In the jet stack of an oil diffusion pump, this stage forms the outer wall of the ring throat below it and feeds vapour to the throat above. With heights from its seat on the lower jet, that jet's neck is 118 mm outside and its shoulder is rounded at 4 mm about a ring 139.9 mm across, 28.4 mm down; the upper jet rests 49 mm up, with a 74.6 mm register 8 mm deep and a cone that opens to 124 mm, 33 mm below its own seat. A 50.8 mm vapour tube passes through the middle, and a drip shield of 102.2 mm bore is tack welded on 10 mm up. Throats of about 3 mm are wanted, the stage carries about 1 kg in silicone oil vapour at 240 °C under vacuum, and it must come apart by hand for cleaning; 300 a year.

One sheet can be the outer wall of one throat and the inner wall of the next, so I spin the stage in one piece from 1 mm 304 stainless, with 3 mm corner radii on the chuck side.

At the bottom, a 118.6 mm register centres it on the lower neck with 0.3 mm a side. From there a cone runs out 24.7 mm in 25 mm of fall and passes the lower shoulder at 2.8 mm.

Above the seat are a 102 mm barrel, a shoulder and a 74 mm neck. The shoulder leaves 3.2 mm to the upper cone, at a mean radius of 51 mm: 2π x 51 x 3.24, about 1,040 mm². The neck has 22 holes of 8 mm, 1,106 mm² in all, slightly more than the throat. They start 2.5 mm below the upper jet's register, so it covers none of them. They are drilled after spinning, in an indexing jig.

The 56 mm top opening clears the vapour tube by 2.6 mm.

The part in build123d (millimetres):

```python
"""Middle jet. z = 0 is the underside of its top face, 48 mm above its seat on the lower jet."""

from build123d import *

SHEET = 1
LOWER_Z = 282
MIDDLE_Z = 331
LOWER_NECK = 58
MIDDLE_NECK = 36
SHOULDER = 14
RIM = 8
LIP = (26, 33)
MIDDLE_HOLES = 22
JET_HOLE = 8
JET_HOLE_Z = -13.5
SPIN_R = 3
NEST = 0.3


def nozzle(opening, neck, shoulder=SHOULDER):
    """Top of a jet: seat, pierced neck, and the shoulder that is the inner wall of the throat."""
    return [(opening, 0), (neck, 0), (neck, -20), (neck + shoulder, -25)]


def umbrella(neck, z=0, lip=LIP):
    """What sits at z on a nozzle: register, and the cone that is the outer wall of the throat."""
    return [(neck + SHEET + NEST, z), (neck + SHEET + NEST, z - 8), (neck + lip[0], z - lip[1])]


MIDDLE_SEAT = LOWER_Z + SHEET - MIDDLE_Z
MIDDLE_JET = [*nozzle(MIDDLE_NECK - RIM, MIDDLE_NECK), (MIDDLE_NECK + SHOULDER, MIDDLE_SEAT),
              *umbrella(LOWER_NECK, MIDDLE_SEAT)]


def radial(angle, r, z):
    """A place round the pump's axis, with its z outward and its y up."""
    return Rot(0, 0, angle + 90) * Pos(0, -r, z) * Rot(90, 0, 0)


def ring_of(count, r, z, start=0):
    return [radial(start + 360 * k / count, r, z) for k in range(count)]


def vapour_holes(count, neck):
    return ring_of(count, neck + SHEET, JET_HOLE_Z)


def spun(profile, t=SHEET):
    """Section of a spinning, from its inside profile."""
    with BuildSketch(Plane.XZ) as section:
        with BuildLine():
            FilletPolyline(*profile, radius=SPIN_R)
            offset(amount=t, side=Side.LEFT)
        make_face()
    return section.sketch


profile = MIDDLE_JET
holes = vapour_holes(MIDDLE_HOLES, MIDDLE_NECK)
t = SHEET

with BuildPart() as part:
    revolve(spun(profile, t))
    if holes:
        with Locations(*holes):
            Hole(JET_HOLE / 2, 3 * t)

result = part.part
```
